Between each pair of drawers in a tall chest, a crosspiece joins the front legs, carries the drawer above and stops the one below. The legs are 352 mm apart and 35 mm deep.

The datum is midway between the legs, at the case front, halfway between the two drawer openings. The openings are 141 mm high and repeat every 168 mm. Two bought glides, with stems 5 mm in diameter and 5 mm long, enter the top 167 mm either side of the datum and 11 mm back. Each takes 64 N.

The lower drawer's stop is central, with its front face 325 mm behind the case front when shut. It reaches 6 mm above the lower opening and must halt the drawer after 250 mm, against a 250 N pull. The front edge is seen and gets sanded. Four go in each chest, so 8,000 a year.

Subtracting the 250 mm stroke from the stop's 325 mm puts the rear face 75 mm behind the case front. The openings leave 27 mm of height. The result is an oak blade, 352 × 75 × 27 mm, running 40 mm past the back of the legs.

The 250 N pull in the middle gives 250 × 352 / 4 = 22,000 Nmm. Across the 75 mm depth that is 0.9 MPa, so solid strip is ample.

Two 8 mm dowels at each end lie side by side, 16 mm apart, centred on the legs' 35 mm depth. Side by side, they resist the blade twisting in plan when a drawer hits it. The glide holes, 4.9 mm wide for a press fit, stop 5.6 mm down and leave 3.8 mm above the dowel holes.

The strip is planed, sawn square and drilled in a jig. The long edges are rounded by only 1 mm, so the stop still meets a flat face.

CAD program (OpenSCAD, mm):

```openscad
// Divider. The origin is 17.5 mm behind the brief's datum, at the middle of the legs' depth; +y points to the back of the case, +z up.

$fn = 96;

CASE_W = 452;
POST_W = 50;
POST_D = 35;
DIVIDER_H = 27;
RAIL_T = 22;
BLADE_D = 75;  // the rails over the drawers are deep blades, which the drawer stops meet
EASE = 1;  // on planed edges
DOWEL_PITCH = 16;
DOWEL_HOLE = 8.1;
DOWEL_DEPTH = 21;
GAP = 1.5;
SIDE_T = 15;
STEM_L = 5;
STEM_HOLE = 4.9;
PILOT_ROOM = 0.6;
OPENING_W = CASE_W - 2 * POST_W;
LEVEL_PAIR = [for (s = [-1, 1]) [s * DOWEL_PITCH / 2, 0]];
// under the drawer sides, and from the case's front
GLIDE_X = (OPENING_W - SIDE_T) / 2 - GAP;
GLIDE_Y = RAIL_T / 2;
EPS = 0.01;

// A rail along x, drilled for dowels at each end; a blade runs on behind the posts.
module rail(span, thickness, height, dowels, behind = 0) {
    difference() {
        translate([0, behind / 2, 0])
            rotate([90, 0, 90])
                linear_extrude(height = span, center = true)
                    offset(r = EASE)
                        offset(delta = -EASE)
                            square([thickness + behind, height], center = true);
        for (s = [-1, 1], p = dowels)
            translate([s * span / 2, p[0], p[1]])
                rotate([0, -s * 90, 0])
                    translate([0, 0, -EPS])
                        cylinder(d = DOWEL_HOLE, h = DOWEL_DEPTH + EPS);
    }
}

module glide_holes(thickness, height) {
    depth = STEM_L + PILOT_ROOM;
    for (s = [-1, 1])
        translate([s * GLIDE_X, GLIDE_Y - thickness / 2, height / 2 - depth])
            cylinder(d = STEM_HOLE, h = depth + EPS);
}

difference() {
    rail(OPENING_W, POST_D, DIVIDER_H, LEVEL_PAIR, BLADE_D - POST_D);
    glide_holes(POST_D, DIVIDER_H);
}
```
